This is the moving half of a gate that swings a pipette head aside and brings it back to the same place.

Datum: x along the vertical hinge, y across, z = 0 on the fixed leaf's face, all from the gate's middle.

- Hinge pin, 5 × 50 mm, at y −25, z −1. It turns in fixed knuckles of 4 mm radius at |x| 8 to 28, which are square behind the pin, with a corner at y −29, z −5; between them the space is free to z −7.5.
- Fixed ears at |x| over 20.08, y over 21.5, rise to z 3.5; between them the space is free to z −7.5.
- Latch screw: along x through either ear, at y 25.2, z 0, with a 1.6 mm point and a 90° cone.
- Head: a 35.9 mm spigot, 5.5 mm long, under a 50 mm flange. Its locking groove lies 2.3 mm behind the flange. It is turned by hand and locked.

The head weighs 5 N. A hard push puts 55 N on the latch. Swing: 80° or more. 300 a year.

Repeatable closing means little play, so the hinge pin is tight in this leaf and turns only in the outer knuckles. The eye is 15.89 mm long, 0.11 mm less than its gap.

The plate is 56 × 58 × 7 mm, milled from aluminium. Its 36 mm bore stays at least 10 mm from the edges. The spigot turns in it, so the leaf is hard anodised. The hinge bore is plugged meanwhile: a 25 µm coat would narrow it by 0.025 mm and raise the press on the pin from 0.015 to 0.04 mm, too much for the eye's 1.5 mm wall. An M3 thread from the hinge edge meets the spigot's groove for locking.

On the latch side, a lug 40 mm long fits between the ears with 0.16 mm of play. Each end has a hole with a 3.2 mm conical mouth, set 0.15 mm in front of the latch screw's axis. The screw's cone therefore bears on the back of the mouth and pulls the leaf shut, while its thrust seats the lug on the opposite ear. Two holes let one leaf serve left and right.

Pockets clear the knuckles by 0.5 mm and the ears by 0.2 mm. The leaf swings 98° before it meets the knuckles' square corner.

CAD program (build123d, mm):

```python
"""Swing leaf. z = 0 lies 7.5 mm behind the fixed leaf's face. The hinge pin is tight in its eye. The latch screw presses its lug down onto the lower ear, the way that the head's weight does."""

from dataclasses import dataclass
from build123d import *

LEAD_IN = 0.3  # chamfer at bores, spigots and shaft ends
GRID_THREAD = 6.35  # 1/4-20 UNC
JACK_THREAD = 2.85  # 4-40 UNC
PITCH = {2: 0.4, 2.5: 0.45, 3: 0.5, 4: 0.7, JACK_THREAD: 0.635, GRID_THREAD: 1.27}
TIGHT = 0.015  # the pressed pin's seat is reamed so much under size
CORNER_R = 2.2  # inside corners of pockets
GATE_H, GATE_W, GATE_PAD_W = 56, 58, 37
GATE_Z = (2.5, 7.5, 14.5)  # pad, fixed leaf, swinging leaf
KNUCKLE_R, KNUCKLE_HALF, KNUCKLE_PLAY, KNUCKLE_GAP = 4, 8, 0.055, 0.5
HINGE_Y, HINGE_Z = KNUCKLE_R - GATE_W / 2, GATE_Z[0] + KNUCKLE_R
HINGE_D = 5
HINGE_RELIEF = -GATE_PAD_W / 2
LATCH_Y = 25.2
LUG_HALF = 20
LUG_Y = 21.5
LUG_LOW = 4
EAR_TOP = 11
EAR_GAP = 0.2
LATCH_HOLE, LATCH_MOUTH, LATCH_DRAW = 2.2, 3.2, 0.15  # the hole lies so far before the screw
SPIGOT_D = 36
SPIGOT_GROOVE_D = 34
TILT_SCREW_Z = -2.3
MINUS_X = (-1, 0, 0)
PLUS_Y = (0, 1, 0)


@dataclass
class Holes:
    """Equal holes from one face. kind: drill, flat (bottom), ream, tap, cbore or csk; head and sink size the recess."""

    kind: str
    d: float
    points: list
    way: tuple
    depth: float
    blind: bool = False
    head: float = 0
    sink: float = 0


def cut_holes(patterns):
    for holes in patterns:
        with Locations(*[Plane(point, z_dir=-Vector(holes.way)).location for point in holes.points]):
            if holes.kind == "cbore":
                CounterBoreHole(holes.d / 2, holes.head / 2, holes.sink, holes.depth)
            elif holes.kind == "csk":
                CounterSinkHole(holes.d / 2, holes.head / 2, holes.depth, 90)
            elif holes.kind == "ream":
                CounterSinkHole(holes.d / 2, holes.d / 2 + LEAD_IN, holes.depth, 90)
            else:
                Hole(holes.d / 2, holes.depth)
            if holes.blind and holes.kind == "tap":
                Hole((holes.d - PITCH[holes.d]) / 2, holes.depth + 2 * PITCH[holes.d])
            if holes.blind and holes.kind == "ream":
                Hole(holes.d / 2 - 0.1, holes.depth + 1)


def pad(x, y, z, radius=0, mode=Mode.ADD):
    """A rectangle between two x and two y, extruded between two z."""
    with BuildSketch(Plane.XY.offset(z[0])) as outline:
        with Locations((sum(x) / 2, sum(y) / 2)):
            Rectangle(abs(x[1] - x[0]), abs(y[1] - y[0]))
        if radius:
            fillet(outline.vertices(), radius)
    extrude(outline.sketch, amount=z[1] - z[0], mode=mode)


def pocket(x, y, z, radius=0):
    pad(x, y, z, radius, Mode.SUBTRACT)


def both(half):
    return (-half, half)


def swing_leaf_holes():
    knuckle = KNUCKLE_HALF - KNUCKLE_PLAY
    return [
        Holes("ream", HINGE_D - TIGHT, [(knuckle, HINGE_Y, HINGE_Z)], MINUS_X, 2 * knuckle),
        Holes("tap", 3, [(0, -GATE_W / 2, GATE_Z[2] + TILT_SCREW_Z)], PLUS_Y, (GATE_W - SPIGOT_GROOVE_D) / 2),
        *[Holes("csk", LATCH_HOLE, [(side * LUG_HALF, LATCH_Y, GATE_Z[1] + LATCH_DRAW)], (-side, 0, 0), 3.5, blind=True, head=LATCH_MOUTH) for side in (1, -1)],
    ]


back, inside, face = GATE_Z
knuckle = KNUCKLE_HALF - KNUCKLE_PLAY
with BuildPart() as part:
    pad(both(GATE_H / 2), both(GATE_W / 2), (inside, face))
    Hole(SPIGOT_D / 2)
    chamfer(part.faces().sort_by(Axis.Z)[-1].edges(), LEAD_IN)
    with BuildSketch(Plane.YZ) as eye:
        with Locations((HINGE_Y, back)):
            Rectangle(2 * KNUCKLE_R, inside - back, align=(Align.CENTER, Align.MIN))
        fillet(eye.vertices().group_by(Axis.Y)[0].sort_by(Axis.X)[-1], KNUCKLE_R)
    extrude(amount=knuckle, both=True)
    pad(both(LUG_HALF), (LUG_Y, GATE_W / 2), (LUG_LOW, inside))
    for side in (-1, 1):  # room for the fixed knuckles and ears
        pocket((side * knuckle, side * GATE_H), (-GATE_W, HINGE_RELIEF), (inside, HINGE_Z + KNUCKLE_R + KNUCKLE_GAP), CORNER_R)
        pocket((side * LUG_HALF, side * GATE_H), (LUG_Y - CORNER_R, GATE_W), (inside, EAR_TOP + EAR_GAP), CORNER_R)
    cut_holes(swing_leaf_holes())

result = part.part
```
